A drive shaft with a 55 mm coupling at each end crosses a machine between two linear axes, turning at up to 300 rpm. Fitters and cleaners work nearby when the guards are off, so it needs a cover.

Datum: the shaft's axis at mid-length.
- The faces of the two linear axes stand 728 mm to either side.
- Each axis has an end plate 43 mm outboard of the shaft's axis. It reaches in to 698 mm from the middle and has 5.5 mm holes at 710 mm, 20 above and 20 below the shaft's axis. Screws come from outside the plates.
- Stay within 43 mm above the shaft and 42 mm inboard of it.

The couplings must be reachable once the cover is off. It carries nothing but itself. Make 60 a year.

An upside-down channel covers the shaft from above and both sides. It lifts straight off once the separate floor under it is removed. I fold it from 2 mm DC01 sheet, laser cut and then painted. Two bends make the whole part, and the side walls keep a 1.45 m length stiff.

It is 1,452 mm long, which leaves 2 mm to each axis. The channel is 82 mm wide outside. Inside, the coupling has 9.5 mm of air on the inboard side, 13.5 outboard and 10.5 above. The walls reach 11.5 mm below the coupling, so a hand from the side meets sheet first.

The outboard wall lies against the end plates. A loose nut would be awkward to hold inside the channel, next to the coupling, so it has four 6.4 mm holes for pressed-in M5 nuts, and the screws go in from outside.

The channel alone is not safe: a hand from below could reach the turning coupling through its 78 mm opening. I therefore ask for a removable floor, as a separate part with its own drawing, and the shaft must not turn until both are fitted. The model below is the channel, with the holes for the floor's screws.

The floor is also 2 mm DC01 sheet, 1,452 mm long. It is 77 mm wide and flush with the walls' lower edges, which leaves 9.5 mm of air under the coupling. Fine dirt falls through its 5 mm holes. Its sides fold up 20 mm inside the walls and stop 30 mm short of each end to clear the nuts. From there a flat tongue 68 mm wide runs on to the end, with a 5 mm gap to each wall and the coupling more than 20 mm away from it.

Three M5 x 10 button-head screws a side hold the floor, at mid-length and 660 mm to either side, 27 mm below the shaft's axis. They pass 6.5 mm holes in the walls, which allow for errors in folding, and enter nuts pressed into the floor's sides. Their heads reach 41.75 mm inboard of the shaft's axis, just within the 42 allowed. The floor comes off downward before the cover is lifted.

The part in FreeCAD (millimetres):

```python
"""Shaft cover. x runs along the shaft from its mid-length, y outboard and z up; the shaft's axis lies at y = 42, z = 43."""

import FreeCAD as App
import Part
from FreeCAD import Vector

Y = Vector(0, 1, 0)
BOTH = (-1, 1)
CLINCH_HOLE = 6.4
GUARD_T = 2
GUARD_R = 2
MODULE_W = 80
MODULE_H = 86
AXIS_H = MODULE_H / 2
HOUSING_L = 85
SHAFT_COVER_SCREWS = [(58, AXIS_H + s * 20) for s in BOTH]
SHAFT_COVER = [(4, 4), (4, MODULE_H - 4), (HOUSING_L - GUARD_T / 2, MODULE_H - 4), (HOUSING_L - GUARD_T / 2, 4)]
FLOOR_SCREW_HOLE, FLOOR_SCREWS = 6.5, [(x, 16) for x in (-660, 0, 660)]  # they hold the removable floor, a separate part
SIDE_X = (-838, 698)


def drilled(shape, d, points, way, depth):
    return shape.cut([Part.makeCylinder(d / 2, depth, p, way) for p in points])


def on_y(y, points):
    return [Vector(x, y, z) for x, z in points]


def rounded_block(path, offset, radius, half_length):
    """The block under the path, grown by the offset, with its two long top edges rounded."""
    (y0, z0), (y1, z1) = path[0], path[2]
    block = Part.makeBox(2 * half_length, y1 - y0 + 2 * offset, z1 - z0 + offset, Vector(-half_length, y0 - offset, z0))
    top = [e for e in block.Edges if e.Length > half_length and e.CenterOfMass.z > (z0 + z1) / 2]
    return block.makeFillet(radius, top)


def folded(path, thickness, radius, half_length):
    """A channel of bent sheet about its middle line, open at the bottom."""
    outside = rounded_block(path, thickness / 2, radius + thickness, half_length)
    inside = rounded_block(path, -thickness / 2, radius, half_length)
    return outside.cut(inside)


def shaft_cover_screws():
    return [(s * ((SIDE_X[1] - SIDE_X[0]) / 2 - y), z) for s in BOTH for y, z in SHAFT_COVER_SCREWS]


cover = folded(SHAFT_COVER, GUARD_T, GUARD_R, (SIDE_X[1] - SIDE_X[0] - MODULE_W) / 2 - 2)
cover = drilled(cover, CLINCH_HOLE, on_y(HOUSING_L, shaft_cover_screws()), -Y, GUARD_T)
cover = drilled(cover, FLOOR_SCREW_HOLE, on_y(0, FLOOR_SCREWS), Y, HOUSING_L)  # through both walls

result = cover.removeSplitter()
Part.show(result)
```
